Design the detent for a pipette's volume dial. It should hold each 1 µL setting and let the fingers feel it.
- The dial's hub is 10 mm across and has ten V notches, 0.4 mm deep with 25° flanks, evenly spaced. It turns both ways, up to 19 turns from stop to stop.
- Turning past a notch should take 10 to 25 N mm. The hub runs on a loose bearing, so the detent must not push it sideways.
- A fixed cap surrounds the hub with a bore of 14.7 mm, rounded 0.5 mm into its ceiling. A T-shaped slot in the cap can hold the part: its stem is 1.8 mm wide, and its 1.4 x 4.6 mm crossbar is centred 9.3 mm from the dial's axis.
- The space between the cap's ceiling and the turning drum is 5.2 mm high.
- Greased, indoors, 15 to 40 °C.
- 20,000 a year, with as few pieces as possible.

One acetal moulding does the whole job: a C round the hub, with a nose at each side and a T-shaped key at its back. The key has 0.1 mm of play in the cap's slot. Since the hub has an even number of notches, both noses drop in together and their side forces cancel.

The force comes from the arms. Each is a quarter circle of 5.85 mm mean radius, 0.9 mm thick and 4.9 mm high, with a stiffness of 4 x 2800 x 0.298/(π x 5.85³) = 5.3 N/mm. The noses sit in the notches with 0.15 mm of preload. Riding over the hub lifts them to 0.46 mm, or 2.4 N. With 11° of friction that takes 2 x 2.4 x 5 x tan(25° + 11°) = 17 N mm, in the middle of the range.

Bending at the root is then 6 x 2.4 x 5.85/(4.9 x 0.9²) = 21 MPa, which acetal can bear repeatedly. A lifted nose reaches 6.8 mm from the dial's axis, still just inside the rounded corner of the cap.

The profile is the same all the way up, so the mould is simple.

CAD program (CadQuery, mm):

```python
"""Click spring. A C on a T-shaped key; both ends press a nose into the notches of the dial's hub."""

import math
import cadquery as cq

MODULE = 0.8
RING_TEETH = 20
DRUM_R = MODULE * (RING_TEETH / 2 + 0.8)
HUB_R = 5
NOTCH_DEPTH = 0.4
NOTCH_FLANK = 25
CLICK_H, CLICK_T, CLICK_NOSE_R, CLICK_PRELOAD = 4.9, 0.9, 0.9, 0.15
CLICK_TAB, TEE_X, TEE_T, TEE_W = 1.6, -9.3, 1.2, 4.4


def click_key(gap=0.0):
    """The T that locates the click spring in the cap's slot."""
    stem = (
        cq.Workplane("XY")
        .center((TEE_X - HUB_R) / 2, 0)
        .rect(-HUB_R - TEE_X, CLICK_TAB + 2 * gap)
        .extrude(CLICK_H)
    )
    tee = (
        cq.Workplane("XY")
        .center(TEE_X, 0)
        .rect(TEE_T + 2 * gap, TEE_W + 2 * gap)
        .extrude(CLICK_H)
    )
    return stem.union(tee)


inner = HUB_R + 0.4
seated = HUB_R - NOTCH_DEPTH + CLICK_NOSE_R / math.cos(math.radians(NOTCH_FLANK))

body = (
    cq.Workplane("XY")
    .circle(inner + CLICK_T)
    .extrude(CLICK_H)
    .union(click_key())
    .edges("|Z")
    .edges(cq.selectors.BoxSelector((TEE_X + TEE_T, -TEE_W, -1), (0, TEE_W, CLICK_H + 1)))
    .fillet(0.5)
)
bore = cq.Workplane("XY").circle(inner).extrude(CLICK_H)
mouth = (
    cq.Workplane("XY")
    .center(CLICK_NOSE_R + 0.3 + DRUM_R / 2, 0)
    .rect(DRUM_R, 2 * DRUM_R)
    .extrude(CLICK_H)
)
noses = (
    cq.Workplane("XY")
    .pushPoints([(0, seated - CLICK_PRELOAD), (0, CLICK_PRELOAD - seated)])
    .circle(CLICK_NOSE_R)
    .extrude(CLICK_H)
)

result = body.cut(bore).cut(mouth).union(noses)
```
